Design the pivot on which a small brake-release lever swings; each lever has two, one on either side, and 12,000 are needed a year. The lever's ear is 1 mm stainless sheet with a 2.1 mm hole. Outside it stands the fixed ear, 1 mm steel sheet with a 3.1 mm hole on the same axis. The lever swings 3° to 4° each time the brake works, with less than 10 N on each pivot, and must never bind: the bent ears need 0.3 mm of side play on each face of the fixed one. The space is dry and closed, and nobody reaches it after assembly.

Two holes of different size suggest a stepped pin: a thin foot fixed in the lever and a thicker shoulder turning in the fixed ear. The shoulder is 2.9 mm across, 0.2 mm less than its hole. It is 1.6 mm long, the ear's 1 mm plus twice 0.3 mm, so that riveting clamps the lever against the shoulder and never pinches the fixed ear.

A head 4.4 mm across and 1 mm high keeps the ear on. The foot, just under 2 mm, passes through the lever and is closed to a 3 mm head.

At 12,000 a year this is a header's part: one blow extrudes the foot, the next upsets the head, with no chips. C10C is soft enough for both and for the final riveting. With under 10 N on it, the pivot needs no hardening.

The model, in OpenSCAD:

```openscad
// Pivot rivet.

$fn = 96;

SLIP = 0.02;                 // a side, off the shaft
BRAKE_SHEET = 1;
PIN_HEAD_LAP = 0.5;
PIN_HEAD_H = 0.6;
PIVOT_D = 3;
PIVOT_FOOT_D = 2;
PIVOT_HEAD_D = 4.4;
PIVOT_HEAD_H = 1;
EAR_PLAY = 0.3;

// Riveted over under its plate.
function pin_foot(grip, d) =
    let (r = d / 2 - SLIP, head = d / 2 + PIN_HEAD_LAP, end = -grip - PIN_HEAD_H, chamfer = 0.2)
    [
        [0, end],
        [head - chamfer, end],
        [head, end + chamfer],
        [head, -grip],
        [r, -grip],
        [r, 0]
    ];

// Its foot is set in the lever; its shoulder is longer than the fixed ear is thick, and turns freely in it.
module pivot_rivet_profile() {
    r = PIVOT_D / 2 - 0.05;
    head = PIVOT_HEAD_D / 2;
    top = BRAKE_SHEET + 2 * EAR_PLAY;
    end = top + PIVOT_HEAD_H;
    chamfer = 0.3;

    polygon(concat(pin_foot(BRAKE_SHEET, PIVOT_FOOT_D), [
        [r, 0],
        [r, top],
        [head, top],
        [head, end - chamfer],
        [head - chamfer, end],
        [0, end]
    ]));
}

rotate_extrude()
    pivot_rivet_profile();
```
